A small belt drive in a robot's elbow is tightened by pushing its 4 mm thick motor plate, and there is only room for a tightener beside the plate's front corner. Its fixing is an M4 thread, 10 mm deep, in a post level with the plate's seat. From that thread's axis the plate's edge is 11 mm away at mid-stroke and moves 3 mm either way; the edge's flat part starts 4.5 mm to one side, after a 4 mm corner round. The push is about 100 N. The fitter works from behind, through the open lid, with a 4 mm hexagon key, and then locks the setting. Build rate: 300 a year.

A block with a jack screw would need access from the side. An eccentric disc can be both turned and locked from behind, so I choose that.

The disc is Ø22, with its Ø4.5 screw hole 5 mm off centre. At mid-stroke the throw points sideways: the disc's edge is then 11 mm from the screw line, and touches the plate 5 mm to the side, on its flat. A turn of 37° either way gives 5 × sin 37° = 3 mm. There the disc's centre is 4 mm to the side and the contact 4.4 mm, just on the corner's round, which costs only 0.01 mm.

A hexagon hole, 4.2 mm across flats, lies 10 mm from the screw, clear of its Ø9 washer. The key turns the disc while the screw is nipped, against 100 × 5 = 500 N mm plus friction.

Laser-cut 4 mm steel matches the plate's thickness, so edge meets edge. It is zinc plated.

The model, in build123d:

```python
"""Tension cam."""

import math
from dataclasses import dataclass
from build123d import *

CLEARANCE = {2: 2.4, 3: 3.4, 4: 4.5, 5: 5.5, 6: 6.6, 8: 9}


@dataclass(frozen=True)
class Servo:
    """An AC servo motor with brake and encoder. Its flange's face is z = 0 and its shaft looks up."""
    frame: float; length: float; brake: float; encoder: float; flange: float; pilot: float; pilot_h: float
    pcd: float; screws: int; screw: int; shaft: float; shaft_l: float; plugs_at: float; plug: float

    @property
    def holes(self):
        return ring(self.pcd, self.screws, 45)


SERVO_100 = Servo(40, 95, 27, 20, 6, 30, 2.5, 46, 2, 4, 8, 25, 75, 6)


@dataclass(frozen=True)
class Plate:
    """A motor plate, with x toward the joint. It slides on four slots to tighten the belt."""
    servo: Servo; thick: float; back: float; front: float; half: float; corner: float; along: tuple; across: float; screw: int; boss: float

    @property
    def slots(self):
        return [(x, side * self.across) for x in self.along for side in (-1, 1)]


SMALL_PLATE = Plate(SERVO_100, 4, 21, 24, 35, 10, (15, -2), 28.5, 4, 5.5)


def polar(radius, angle):
    return radius * math.cos(math.radians(angle)), radius * math.sin(math.radians(angle))


def ring(pcd, count, start=None):
    """A bolt circle; it straddles the x axis unless a start angle is given."""
    return [polar(pcd / 2, (180 / count if start is None else start) + 360 * k / count) for k in range(count)]


def drill(holes):
    """Cuts a table of holes out of the part that is being built."""
    for group in holes.values():
        add(group.cutters(), mode=Mode.SUBTRACT)


CAM_D = 22
CAM_THROW = 5
CAM_KEY = 4


def cam_blank():
    """It turns about its screw, at the origin."""
    with BuildSketch() as blank:
        with Locations((CAM_THROW, 0)):
            Circle(CAM_D / 2)
        Circle(CLEARANCE[4] / 2, mode=Mode.SUBTRACT)
        with Locations((2 * CAM_THROW, 0)):
            RegularPolygon(CAM_KEY / 2 + 0.1, 6, major_radius=False, mode=Mode.SUBTRACT)
    return blank.sketch


blank = cam_blank()
thick = SMALL_PLATE.thick
holes = {}

with BuildPart() as sheet:
    extrude(blank, thick, dir=(0, 0, 1))
    drill(holes)

result = sheet.part
```
